This endless track runs round three wheels at a raised front corner of a small stair-climbing robot.

- Axles, in mm back and up from the lower front one: (0, 0), (148, 0) and (-59, 171). The second is driven.
- Each wheel is 91 in diameter and 30 wide. Across its rim are 21 pockets, 8 in diameter, centred on radius 45. A middle groove 6 wide goes down to radius 40.
- The first and third axles move together, 2 forward to tighten and 8 back for fitting.
- The side plates stand 56 apart. Along the bottom run, fixed rails fill the inside from 20 off the middle out to each plate. Their soles are 45 below the axles.
- The driven wheel pulls with up to 160 N, and the track must keep its pitch.
- It must hook step edges and grip smooth steps, in rain and mud.
- 200 a year.

The track must mesh like a chain and grip like a tyre, so I mould natural rubber round an endless cord sleeve. The cords lie 2 mm outside the wheels, at radius 47.5. That line is 896 mm long and takes 63 lugs at 14.2 mm, the wheels' own pitch.

The band is 4 mm thick and 54 wide, which leaves 1 mm to each side plate. The lugs are 7 mm in diameter for the 8 mm pockets. They are 26 wide, so they pass between the rails. A rib 5 x 5 mm runs in the wheels' groove and guides the track.

Every third lug has a cleat outside, 8.5 mm high. It tapers from 16 mm at the foot to 7 at the crest, and its notched crest and bevelled ends add edges. Low ribs fill the space between cleats. Narrow grooves inside, down to the cords, are left by the mould core's ribs, on which the cords lie taut.

The model, in build123d:

```python
"""Front track. "short" means the robot's other kind of track, which isn't built here."""

import math
from functools import cache
from build123d import *

WHEELBASE = 148
TRACK_W = 54
PITCH_R = 47.5
BAND_T = 4
PLY_T, PLY_W = 0.8, 51  # cords on the pitch line, so that the lugs keep their pitch under 160 N
NOSE_W = 1  # grooves left by the ribs of the mould's core, on which the cords lie taut
CLEAT_H = 8.5
CLEAT_FOOT = 16
CLEAT_CREST = 7
CLEAT_BEVEL = 3
NOTCH_W, NOTCH_DEEP, NOTCH_PITCH, NOTCHES = 3, 1.5, 6, 7
RIB_W, RIB_H, RIB_PITCH, RIB_L, RIBS = 3, 1, 6.5, 46, 3
LUGS_A_CLEAT = 3
LUG_D, LUG_W = 7, 26
GUIDE_W, GUIDE_H = 5, 5  # the rib that runs through the middle of the lugs
ARCH = 12  # the slack upper run of a short track bows up
FIRST_CLEAT = {"front": 6, "short": 12}  # along the track from under the front axle
POCKETS = 21
POCKET_R = 45
ARM_L = 181
ARM_LEAN = 71


def polar(radius, angle, centre=(0, 0)):
    return (centre[0] + radius * math.cos(math.radians(angle)), centre[1] + radius * math.sin(math.radians(angle)))


def heading(a, b):
    return math.degrees(math.atan2(b[1] - a[1], b[0] - a[0]))


UPPER_AXLE = polar(ARM_L, 180 - ARM_LEAN)


def track_arcs(kind):
    """The arcs of the pitch line, anticlockwise from under the rear axle: centre, radius, first and last angle."""
    if kind == "front":
        back, lead = heading((WHEELBASE, 0), UPPER_AXLE) - 90, 270 - ARM_LEAN
        return [((WHEELBASE, 0), PITCH_R, -90, back), (UPPER_AXLE, PITCH_R, back, lead), ((0, 0), PITCH_R, lead, 270)]
    drop = ((WHEELBASE / 2) ** 2 - ARCH**2) / (2 * ARCH)
    back = heading((WHEELBASE / 2, -drop), (WHEELBASE, 0))
    return [((WHEELBASE, 0), PITCH_R, -90, back), ((WHEELBASE / 2, -drop), drop + ARCH + PITCH_R, back, 180 - back), ((0, 0), PITCH_R, 180 - back, 270)]


def track_runs(kind):
    """Straights and arcs in turn, from under the front axle: length, start, outward angle there, arc."""
    runs, last = [], (0, -PITCH_R)
    for centre, radius, first, end in track_arcs(kind):
        start = polar(radius, first, centre)
        runs += [(math.dist(last, start), last, first, None), (radius * math.radians(end - first), start, first, (centre, radius))]
        last = polar(radius, end, centre)
    return runs


def track_length(kind):
    return sum(run[0] for run in track_runs(kind))


def lug_stations(kind):
    count = round(track_length(kind) / (2 * math.pi * PITCH_R / POCKETS))
    return [FIRST_CLEAT[kind] + k * track_length(kind) / count for k in range(count)]


def on_track(kind, station):
    """A place on the pitch line, with its x pointing out of the loop."""
    station %= track_length(kind)
    for length, start, angle, arc in track_runs(kind):
        if station <= length:
            if arc:
                angle += math.degrees(station / arc[1])
            return Location(polar(arc[1], angle, arc[0]) if arc else polar(station, angle + 90, start), angle)
        station -= length


def track_outline(kind, outward):
    arcs = [(centre, radius + outward, first, end) for centre, radius, first, end in track_arcs(kind)]
    with BuildSketch() as outline:
        with BuildLine():
            for (centre, radius, first, end), after in zip(arcs, arcs[1:] + arcs[:1]):
                CenterArc(centre, radius, first, end - first)
                a, b = polar(radius, end, centre), polar(after[1], after[2], after[0])
                if math.dist(a, b) > 0.01:
                    Line(a, b)
        make_face()
    return outline.sketch


def cleat():
    crest = BAND_T / 2 + CLEAT_H
    with BuildPart() as block:
        with BuildSketch():
            Polygon((0, -CLEAT_FOOT / 2), (BAND_T / 2, -CLEAT_FOOT / 2), (crest, -CLEAT_CREST / 2), (crest, CLEAT_CREST / 2), (BAND_T / 2, CLEAT_FOOT / 2), (0, CLEAT_FOOT / 2), align=None)
        extrude(amount=TRACK_W / 2, both=True)
        with BuildSketch(Plane.XZ):  # bevelled ends and serrated crest
            with Locations((crest, TRACK_W / 2), (crest, -TRACK_W / 2)):
                RegularPolygon(CLEAT_BEVEL, 4)
            with GridLocations(0, NOTCH_PITCH, 1, NOTCHES):
                Polygon((crest, -NOTCH_W / 2), (crest, NOTCH_W / 2), (crest - NOTCH_DEEP, 0), align=None)
        extrude(amount=CLEAT_FOOT, both=True, mode=Mode.SUBTRACT)
    return block.part


def ply(kind):
    loop = track_outline(kind, PLY_T / 2) - track_outline(kind, -PLY_T / 2)
    with BuildPart() as cords:
        extrude(loop, PLY_W / 2, both=True)
    return cords.part


@cache
def track(kind):
    stations = lug_stations(kind)
    cleats = stations[::LUGS_A_CLEAT]
    between = (cleats[1] - cleats[0]) / 2
    band, lugs, block = track_outline(kind, BAND_T / 2) - track_outline(kind, -BAND_T / 2), [on_track(kind, s) for s in stations], cleat()
    guide = track_outline(kind, 0) - track_outline(kind, -BAND_T / 2 - GUIDE_H)
    with BuildPart() as belt:
        extrude(band, TRACK_W / 2, both=True)
        extrude(guide, GUIDE_W / 2, both=True)
        with Locations(*[on_track(kind, s) for s in cleats]):
            add(block)
        with Locations(*[on_track(kind, s + between + (k - RIBS // 2) * RIB_PITCH) for s in cleats for k in range(RIBS)]):
            Box(BAND_T / 2 + RIB_H, RIB_W, RIB_L, align=(Align.MIN, Align.CENTER, Align.CENTER))
        with Locations(*[place * Pos(POCKET_R - PITCH_R, 0) for place in lugs]):
            Cylinder(LUG_D / 2, LUG_W)
        with Locations(*[on_track(kind, s + between / LUGS_A_CLEAT) * Pos(-PLY_T / 2, 0, way * (TRACK_W + LUG_W) / 4) for s in stations for way in (-1, 1)]):
            Box(BAND_T, NOSE_W, (TRACK_W - LUG_W) / 2, align=(Align.MAX, Align.CENTER, Align.CENTER), mode=Mode.SUBTRACT)
    return belt.part


result = track('front') - ply('front')
```
